We need the outer vacuum wall of a turbomolecular pump, 400 a year. Heights count from its seat on the base.

- Base: flat to 338 mm diameter, with a seal groove from 296 to 305.4 mm. Twelve M8 screws rise 18 mm on a 319 mm circle, every 30° from 15°, except that the one due at 75° stands at 60°.
- Inside: a stack of rings up to 291.84 mm across and 182.5 high. On top, a 267 mm boss reaches 185.3; round it lies a rubber ring of 4 mm cord, to be squeezed 20%.
- Spinning blades: 256 mm across, up to height 213; keep 1.4 mm clear. They turn at 28,800 rpm, and if the rotor bursts, its pieces must stay inside.
- Chamber: ISO-F 250 face at height 237, 335 mm outside, twelve 11 mm holes on 310 mm from 0°, recess 261 mm. M10 bolts.

The pump weighs 68 kg and needs two lifting points. Inside are vacuum and chlorine, at 80 °C.

The wall has to drop over a finished stack, press on it and carry the chamber flange. I turn it from aluminium 6061-T6, with the stack's bore open to the bottom.

That bore is 292 mm, with a 4 mm lead-in from 294. It ends in a ledge at 185.7 mm, which leaves 3.2 mm for the 4 mm rubber cord: the 20% asked. Above it, a 259 mm bore clears the blades by 1.5 mm, then a 252 mm throat leads to the inlet.

The barrel is 312 mm outside, so its wall is 10 mm. Atmosphere stresses it by only 0.1 × 146 / 10 = 1.5 MPa. A burst rotor would hit it far harder: the blade tips run at π × 0.256 × 480 = 386 m/s. I haven't shown that the wall holds the pieces; that must be proven, with the stack in place, before any pump is delivered. The foot widens to 342 mm to surround the M8 threads, which are 21 mm deep.

Under the flange the neck shrinks to 285 mm, so M10 nuts fit beside it. The bolts enter from the chamber's side, or are studs: with its head below, even an M10 × 35 is over 41 mm long, and the cone leaves less than 28 mm under the hole. A shallow drilled relief in the cone below each hole gives the bolt's end more room. Two M8 threads in the flange rim, opposite each other, take lifting eyes.

CAD program (CadQuery, mm):

```python
"""Housing."""

from math import cos, hypot, radians, sin, tan
import cadquery as cq

PITCH = {8: 1.25}
EDGE = 0.6

HOUSING_Z = 163
ROTOR_TOP = 376
INLET_Z = 400
ROW_GAP = 1.5
FIRST_H = 22
VANE_H = 11
CHANNEL_D = 259
STACK_D = 292
STACK_RING_Z = 4
STACK_RING_H = 3.2
STACK_TOP = ROTOR_TOP - FIRST_H - ROW_GAP - VANE_H
FLANGE_D, FLANGE_H, RECESS_D, RECESS_H, THROAT_D, INLET_HOLE_D = 335, 16, 261, 4.5, 252, 11
FACE_RING_D, FACE_RING_W, FACE_RING_H = 294, 1, 0.3
FOOT_D, FOOT_TOP, BARREL_D, FLARE_TOP, BAND_D, BAND_Z, BAND_TOP, NECK_D, NECK_Z = 342, 183, 312, 288, 325, 338.5, 349.5, 285, 372
RELIEF_D, RELIEF_H, RELIEF_TILT = 16, 0.3, 31
EYE_ANGLES, EYE_TAP = (15, 195), (8, 14)  # for lifting eyes
HOUSING_BOLTS = [
    (319 / 2 * cos(radians(a)), 319 / 2 * sin(radians(a)))
    for a in (15, 45, 60, 105, 135, 165, 195, 225, 255, 285, 315, 345)
]  # the one due at 75 degrees stands at 60, so that a key from below passes the valves under the base
HOUSING_TAP = (8, 21)
SHOULDER_Z = STACK_TOP + STACK_RING_Z + STACK_RING_H
HOUSING_H = INLET_Z - HOUSING_Z
FLANGE_Z = INLET_Z - FLANGE_H
RECESS_Z = INLET_Z - RECESS_H
THROAT_Z = ROTOR_TOP + 2
LEAD_IN_R, LEAD_IN_H = 1, 4
LEAD_IN_CUT = EDGE / hypot(LEAD_IN_R, LEAD_IN_H)

# half sections (r, z), at their levels in the pump, with the square outer edges chamfered
OUTSIDE = [
    (FOOT_D / 2 - EDGE, HOUSING_Z),
    (FOOT_D / 2, HOUSING_Z + EDGE),
    (FOOT_D / 2, FOOT_TOP),
    (BARREL_D / 2, FLARE_TOP),
    (BARREL_D / 2, BAND_Z),
    (BAND_D / 2 - EDGE, BAND_Z),
    (BAND_D / 2, BAND_Z + EDGE),
    (BAND_D / 2, BAND_TOP - EDGE),
    (BAND_D / 2 - EDGE, BAND_TOP),
    (BARREL_D / 2, BAND_TOP),
    (NECK_D / 2, NECK_Z),
    (NECK_D / 2, FLANGE_Z),
    (FLANGE_D / 2 - EDGE, FLANGE_Z),
    (FLANGE_D / 2, FLANGE_Z + EDGE),
    (FLANGE_D / 2, INLET_Z - EDGE),
    (FLANGE_D / 2 - EDGE, INLET_Z),
]
BORE = [  # from the inlet down
    (RECESS_D / 2 + EDGE, INLET_Z),
    (RECESS_D / 2, INLET_Z - EDGE),
    (RECESS_D / 2, RECESS_Z),
    (THROAT_D / 2 + EDGE, RECESS_Z),
    (THROAT_D / 2, RECESS_Z - EDGE),
    (THROAT_D / 2, THROAT_Z + EDGE),
    (THROAT_D / 2 + EDGE, THROAT_Z),
    (CHANNEL_D / 2, THROAT_Z),
    (CHANNEL_D / 2, SHOULDER_Z + EDGE),
    (CHANNEL_D / 2 + EDGE, SHOULDER_Z),
    (STACK_D / 2, SHOULDER_Z),
    (STACK_D / 2, HOUSING_Z + LEAD_IN_H),
    (STACK_D / 2 + LEAD_IN_R * (1 - LEAD_IN_CUT), HOUSING_Z + LEAD_IN_H * LEAD_IN_CUT),
    (STACK_D / 2 + LEAD_IN_R + EDGE, HOUSING_Z),
]


def core_depth(d, depth):
    return depth + 3 * PITCH[d]


def tapped(places, d, depth):
    """The thread and its deeper core hole, along the normal of the workplane."""
    thread = places.circle(d / 2).extrude(depth)
    core = places.circle((d - PITCH[d]) / 2).extrude(core_depth(d, depth))
    return thread.union(core)


body = (
    cq.Workplane("XZ", origin=(0, 0, -HOUSING_Z))
    .polyline(OUTSIDE + BORE)
    .close()
    .revolve(360, (0, 0), (0, 1))
)

# face ring groove and flange holes
inlet = cq.Workplane("XY", origin=(0, 0, HOUSING_H))
body = (
    body.copyWorkplane(inlet)
    .circle((FACE_RING_D + FACE_RING_W) / 2)
    .circle((FACE_RING_D - FACE_RING_W) / 2)
    .cutBlind(-FACE_RING_H)
    .copyWorkplane(inlet)
    .polarArray(310 / 2, 0, 360, 12)
    .hole(INLET_HOLE_D, FLANGE_H)
)

# a drill's point leaves room for the end of each flange bolt
relief = (
    cq.Workplane("XZ")
    .polyline([
        (0, -RELIEF_H - RELIEF_D / 2 / tan(radians(59))),
        (RELIEF_D / 2, -RELIEF_H),
        (RELIEF_D / 2, 1),
        (0, 1),
    ])
    .close()
    .revolve(360, (0, 0), (0, 1))
    .rotate((0, 0, 0), (1, 0, 0), 90 - RELIEF_TILT)
    .translate((0, -(BARREL_D + NECK_D) / 4, (BAND_TOP + NECK_Z) / 2 - HOUSING_Z))
)
for k in range(12):
    body = body.cut(relief.rotate((0, 0, 0), (0, 0, 1), 30 * k))

eye = tapped(cq.Workplane("ZY", origin=(FLANGE_D / 2, 0, HOUSING_H - FLANGE_H / 2)), *EYE_TAP)
for angle in EYE_ANGLES:
    body = body.cut(eye.rotate((0, 0, 0), (0, 0, 1), angle))

body = body.cut(tapped(cq.Workplane("XY").pushPoints(HOUSING_BOLTS), *HOUSING_TAP))

result = body
```
